Drone spray tank: 16 L, 500 a year. It also carries the 6.5 kg battery. Landings double all weights. Pesticides, sun.

Datum: ground centre; x sideways, y rearward, z up, in mm. All screws M4.
- Rails at x ±166, z 252, in flanks leaning 21.5°. Clamps at y ±35 seat 15 inboard; screws 15.5 either side of the rail. Legs at y ±70.
- Battery, 156 x 232 x 116, enters from the rear. Tray screws: x ±35, y -74 and 122, z 280.
- Underside, z 126: pumps at (±68, 150), screws ±31 x ±20; radar (0, 150), screws ±46 in y; flow meter (0, 10), screws (14, 16) and (-14, -16) from it; outlet (0, 60), O-ring on a 40 spigot to z 112, screws (22, 22) and (-22, -22) from it; 12 hole for level switch (45, 30).
- Hose tee: screw at (14, -189), z 212.
- Filler: y -165, top z 340, 80 strainer, cap thread 6 pitch, 92 to 98 diameter.

A closed vessel with a battery well, leg recesses and 27 fixing points can't come off a core, and 500 a year won't pay for a blow mould this complex. I rotomould it in HDPE, which resists the liquids, with a 3 mm wall. The grade must be UV-stabilised, since plain HDPE turns brittle in the sun.

Rotomoulding likes round edges and plain facets, so the body is built from flat faces with 9 mm rounding. The well's floor is at z = 280 and opens to the rear for the battery. Both flanks are recessed round legs and rails, which brings the clamps' seats close to the rail.

No screw may pierce the wall. Pins in the mould form blind pockets, 6.6 mm across and 11 mm deep, for heat-set M4 inserts, and the wall runs on unbroken over each.

The neck's coarse square thread is moulded, 1.5 turns long. Its top has 0.5 mm of stock that is faced off for the cap's gasket. The outlet's spigot has a 16° lead-in so that the O-ring isn't cut.

The model, in build123d:

```python
"""Tank."""

import functools
from collections import namedtuple
from math import cos, radians, tan
from build123d import *

Bore = namedtuple("Bore", "at along d depth thread", defaults=[0])
PITCH = {2: 0.4, 2.5: 0.45, 3: 0.5, 4: 0.7, 5: 0.8, 6: 1, 8: 1.25}
SIDES = (1, -1)
CORNERS = [(1, 1), (-1, 1), (-1, -1), (1, -1)]
DRAFT = 1


def lean(height, angle=DRAFT):
    return height * tan(radians(angle))


def mirrored(half):
    """The whole outline from its half on +x."""
    return [*half, *((-p[0], *p[1:]) for p in reversed(half))]


TANK_WALL, TANK_ROUND, TANK_BELT, TANK_BOTTOM, PROW_BOTTOM = 3, 9, 262, 135, 221
TANK_HULL = [(149, -92, 298), (124, -142, 298), (149, 177, 298), (116, 214, 298), (129, -168, 280),
             (156, -118, TANK_BELT), (129, -174, TANK_BELT), (156, 177, TANK_BELT), (121, 221, TANK_BELT),
             (123, -172, 218), (143, -118, 218), (152, -70, 218), (152, 177, 218), (119, 216, 218),
             (106, -40, TANK_BOTTOM), (110, 202, TANK_BOTTOM)]
TANK_PROW = [(92, -140, 294), (58, -186, 282), (94, -180, TANK_BELT), (56, -214, TANK_BELT), (92, -178, PROW_BOTTOM), (20, -198, PROW_BOTTOM), (85, -130, PROW_BOTTOM), (94, -135, TANK_BELT)]
TANK_DECK = [(44, -112, 311), (58, -135, 311), (58, -200, 311), (42, -217, 311), (44, -112, TANK_BELT), (60, -135, TANK_BELT), (60, -203, TANK_BELT), (43, -222, TANK_BELT), (40, -190, 232), (40, -130, 232)]
WELL_Z, WELL_X, WELL_Y, TANK_EDGE, DECK_SEAM_Y = 280, 92, -98, 6, -155
RECESS_Y, RECESS_GAP = 96, 15
FILLER_Y, FILLER_D, FILLER_TOP, FILLER_MOUTH, FILLER_STOCK = -165, 92, 340, 80, 0.5  # the stock is faced off, for the gasket
NECK_PITCH, NECK_RIDGE, NECK_CREST, NECK_START, NECK_TURNS = 6, 2.5, 98, 329, 1.5  # a coarse square thread, formed in the mould
OUTLET_Y, OUTLET_D, OUTLET_Z, OUTLET_MOUTH, OUTLET_EARS = 60, 40, 112, 28, [(22, 22), (-22, -22)]
SKID_X = 257
SKID_Z = 20
SPLAY = 21.5
RING_LEAD_IN = 16
OUTLET_LEAD_IN = 3.5
RAILS = (60, 249)
STRAP_Y = 35
STRAP_SPAN = 15.5
INSERT_L = 10
INSERT_FLANGE = 2
LEVEL_HOLE = 12
POCKET_D, POCKET_L, INSERT_BOSS = 6.6, INSERT_L + 1, (6.5, -13.8, 3.3, 1.4)  # an insert's blind pocket, and the wall over it: radius, end, rounding and root
UNDER = TANK_BOTTOM - TANK_ROUND - INSERT_FLANGE
TRAY_SCREWS = [(35 * s, 24 + 98 * t) for s, t in CORNERS]
PUMP_X = 68
PUMP_Y = 150
PUMP_FEET = [(31 * s, 20 * t) for s, t in CORNERS]
RADAR_Y, RADAR_EARS, METER_Y, METER_EARS, LEVEL_AT = 150, [(0, 46), (0, -46)], 10, [(14, 16), (-14, -16)], (45, 30)
TEE_EAR = (14, -189)


def outline(points, plane=Plane.XY):
    """A closed sketch through points (x, y), or (x, y, radius) at a rounded corner."""
    if sum(a[0] * b[1] - a[1] * b[0] for a, b in zip(points, [*points[1:], points[0]])) < 0:
        points = points[::-1]
    with BuildSketch(plane) as sketch:
        Polygon(*(p[:2] for p in points), align=None)
        for x, y, radius in (p for p in points if len(p) == 3):
            fillet(sketch.vertices().sort_by_distance((x, y, 0))[0], radius)
    return sketch.sketch


def panel(x0, x1, y0, y1, radius=0, plane=Plane.XY):
    """A rectangle between two x and two y, with rounded corners."""
    return outline([(*p, radius) if radius else p for p in ((x0, y0), (x1, y0), (x1, y1), (x0, y1))], plane)


def about_z(profile):
    """The half section of a round piece on the z axis, from points (radius, z)."""
    return outline(profile, Plane.XZ)


def rod(d, start, end):
    way = Vector(end) - Vector(start)
    return Solid.make_cylinder(d / 2, way.length, Plane(start, z_dir=way))


def drills(bores):
    """The room that each hole takes: its thread at the major diameter, the core beyond it and the drill's point."""
    rooms = []
    for at, along, d, depth, thread in bores:
        core = (d - PITCH[d]) / 2 if thread else d / 2
        wall = [(d / 2, thread), (core, thread)] if 0 < thread < depth else [(d / 2, depth)] if thread else []
        side = [(0, 0), (d / 2, 0), *wall, (core, depth), (0, depth + core / tan(radians(59)))]
        section = Face(Wire.make_polygon([(r, 0, z) for r, z in side]))
        rooms.append(Plane(at, z_dir=along).location * Solid.revolve(section, 360, Axis.Z))
    return rooms


def faceted(corners, radius):
    with BuildPart() as part:
        ConvexPolyhedron(mirrored(corners))
        offset(amount=radius, kind=Kind.ARC)
    return part.part


def leg_x(z):
    """How far a leg's axis stands from the middle at the height z."""
    return SKID_X - lean(z - SKID_Z, SPLAY)


@functools.cache
def leg_recess(side, inset):
    """The room for two legs and their rail in the tank's flank."""
    x = lambda z: leg_x(z) - (RECESS_GAP - TANK_ROUND) / cos(radians(SPLAY))
    corners = [(side * (x(z) + out), s * (RECESS_Y - TANK_ROUND + out / 10 + (z - 200) / 50), z) for z in (200, 340) for out in (0, 70) for s in SIDES]
    with BuildPart() as part:
        ConvexPolyhedron(corners)
        offset(amount=TANK_ROUND + inset, kind=Kind.ARC)
    return part.part


@functools.cache
def tank_body(inset):
    """The tank as a solid, or with inset the room in it."""
    floor, r = WELL_Z + TANK_ROUND, TANK_ROUND
    neck = OUTLET_D / 2 - inset
    neck_end = [(neck, OUTLET_Z + inset)] if inset else [(neck - lean(OUTLET_LEAD_IN, RING_LEAD_IN), OUTLET_Z, 0.5), (neck, OUTLET_Z + OUTLET_LEAD_IN, 2)]
    well = [(WELL_X - r + out, y, floor + rise) for out, rise in ((0, 0), (30, 50)) for y in (WELL_Y + r - rise / 15, 300)]
    with BuildPart() as part:
        for corners in (TANK_HULL, TANK_PROW, TANK_DECK):
            add(faceted(corners, r - inset))
        if inset:  # the melt rounds off behind the deck
            fillet([edge for edge in part.edges(Select.NEW) if edge.center().Y > DECK_SEAM_Y], inset)
        add([faceted(well, r + inset), leg_recess(1, inset), leg_recess(-1, inset)], mode=Mode.SUBTRACT)
        fillet(part.edges(Select.NEW), TANK_EDGE - inset)
        add([rod(FILLER_D - 2 * inset, (0, FILLER_Y, 300), (0, FILLER_Y, FILLER_TOP + FILLER_STOCK - inset)), Pos(0, OUTLET_Y) * turned([(0, OUTLET_Z + inset), *neck_end, (neck, 150), (0, 150)])])
        if inset:
            fillet(part.edges(Select.NEW), inset)
    return part.part


FLANKS = [Rot(0, 0, angle) * Pos(SKID_X, 0, SKID_Z) * Rot(0, -SPLAY, 0) for angle in (0, 180)]
FLIP = Rot(180, 0, 0)


def facing(at, way, x=None):
    """A place at a point, with its z along way."""
    return Plane(at, x_dir=x, z_dir=way).location


def point(frame, *xyz):
    return tuple((frame * Pos(*xyz)).position)


def heading(frame, *xyz):
    return tuple((Vector(point(frame, *xyz)) - frame.position).normalized())


def hole_at(place, d, depth=4):
    return Bore(tuple(place.position), heading(place, 0, 0, -1), d, depth)


TANK_STRAPS = [flank * facing((0, s * STRAP_Y, RAILS[1]), (1, 0, 0), (0, 1, 0)) for flank in FLANKS for s in SIDES]
FLANK_SEATS = [strap * Pos(0, s * STRAP_SPAN, -RECESS_GAP) for strap in TANK_STRAPS for s in SIDES]
WELL_SEATS = [Pos(x, y, WELL_Z) for x, y in TRAY_SCREWS]
UNDER_SEATS = [Pos(x0 + x, y0 + y, UNDER + INSERT_FLANGE) * FLIP for x0, y0, feet in ((PUMP_X, PUMP_Y, PUMP_FEET), (-PUMP_X, PUMP_Y, PUMP_FEET), (0, RADAR_Y, RADAR_EARS), (0, METER_Y, METER_EARS), (0, OUTLET_Y, OUTLET_EARS)) for x, y in feet]
UNDER_SEATS.append(Pos(*TEE_EAR, PROW_BOTTOM - TANK_ROUND) * FLIP)
SEATS = FLANK_SEATS + WELL_SEATS + UNDER_SEATS
LEVEL_SEAT = Pos(*LEVEL_AT, UNDER + INSERT_FLANGE) * FLIP
LEVEL_BORE = hole_at(LEVEL_SEAT, LEVEL_HOLE, 5)


def square_thread(inner, outer, wide, start, turns):
    """A right-hand coil between two diameters at the filler's pitch, half a turn at a time."""
    section = panel(inner / 2, outer / 2, start - wide / 2, start + wide / 2, 0, Plane.XZ)
    half = Solid.sweep(section.face(), Edge.make_helix(NECK_PITCH, NECK_PITCH / 2, outer / 2, (0, 0, start)), is_frenet=True)
    return [half.rotate(Axis.Z, 180 * k).translate((0, 0, k * NECK_PITCH / 2)) for k in range(round(2 * turns))]


@functools.cache
def tank_moulding():
    """What the mould encloses; its pins form the inserts' blind pockets."""
    with BuildPart() as part:
        add(tank_body(0))
        for coil in square_thread(FILLER_D - 1, NECK_CREST, NECK_RIDGE, NECK_START, NECK_TURNS):
            add(coil.translate((0, FILLER_Y, 0)))
        add([seat * rod(POCKET_D, (0, 0, 0), (0, 0, -POCKET_L)) for seat in SEATS], mode=Mode.SUBTRACT)
    return part.part


@functools.cache
def tank_room():
    """The wall runs on unbroken over each insert."""
    r, end, crown, root = INSERT_BOSS
    boss = turned([(0, 0), (r + root, 0), (r + root, 0.5 - TANK_WALL), (r, 0.5 - TANK_WALL - root), (r, end, crown), (0, end)])
    with BuildPart() as part:
        add(tank_body(TANK_WALL))
        add([seat * boss for seat in SEATS], mode=Mode.SUBTRACT)
    return part.part


def turned(profile):
    with BuildPart() as part:
        revolve(about_z(profile), Axis.Z)
    return part.part


with BuildPart() as part:
    add(tank_moulding())
    add(tank_room(), mode=Mode.SUBTRACT)
    add(rod(NECK_CREST, (0, FILLER_Y, FILLER_TOP), (0, FILLER_Y, FILLER_TOP + FILLER_STOCK)), mode=Mode.SUBTRACT)
    add([rod(FILLER_MOUTH, (0, FILLER_Y, FILLER_TOP - 6), (0, FILLER_Y, FILLER_TOP)), rod(OUTLET_MOUTH, (0, OUTLET_Y, OUTLET_Z), (0, OUTLET_Y, OUTLET_Z + 6)), *drills([LEVEL_BORE])], mode=Mode.SUBTRACT)

result = part.part
```
